A patrol robot's welded aluminium tub needs four ties between its side plates. One part should serve all four places, so 400 are needed a year.

Datum: middle of the tub; x across, y rearward, z from the ground, in mm.

- The side plates' inner faces lie at x ±162.
- Two ties, at y -382 and 14, centred at z 306.5, carry a 3 kg electronics tray. It stands on rubber mounts with M4 studs, 10 long, at x ±110.
- Two ties, at y 55 and 215, lie under straps of the top frame, 57 wide and 5 thick, whose underside is at z 414. They can be joined to the straps.
- A camera mast is bolted to the straps. When someone pushes it forward or back, each strap takes 485 N, up or down, at x -40 and at x 40.
- Inside a closed tub; some damp.

The mast sets the section. Two forces of 485 N, each 122 mm from the nearer side plate, bend the middle by 485 × 0.122 = 59 N m.

A 12 mm square bar has a section modulus of 288 mm³, so alone it would bear 205 MPa. Welded under the 57 × 5 strap, the pair has about 790 mm³ at the lower face and bears 75 MPa. That is acceptable for 6061 even where welding has softened it.

The tray is a light load, but its mounts' 10 mm studs need thread. A 12 mm bar gives them full engagement through two M4 holes at x ±110.

The same bar, 324 mm long, therefore suits all four places. It is sawn from stock and drilled and tapped in one jig. The holes stay empty under the mast, where the bending at x 110 is less than half of the peak.

The model, in build123d:

```python
"""Cross member. The origin is the bar's own middle; the axes run as in the tub."""

from build123d import *

THICK = 3
TUB_X = 165
MEMBER, MEMBER_HOLE_X = 12, 110  # cross members


def grid_of(across, along, middle=(0, 0)):
    """The corners of a rectangle; its two ends, if one side is 0."""
    return sorted({(middle[0] + i * across / 2, middle[1] + j * along / 2) for i in (-1, 1) for j in (-1, 1)})


def circles(points, d, plane=Plane.XY):
    with BuildSketch(plane) as sketch:
        with Locations(*points):
            Circle(d / 2)
    return sketch.sketch


CUT = Mode.SUBTRACT
MEMBER_HALF = TUB_X - THICK

with BuildPart() as member:
    Box(2 * MEMBER_HALF, MEMBER, MEMBER)
    extrude(circles(grid_of(2 * MEMBER_HOLE_X, 0), 4), MEMBER, both=True, mode=CUT)

result = member.part
```
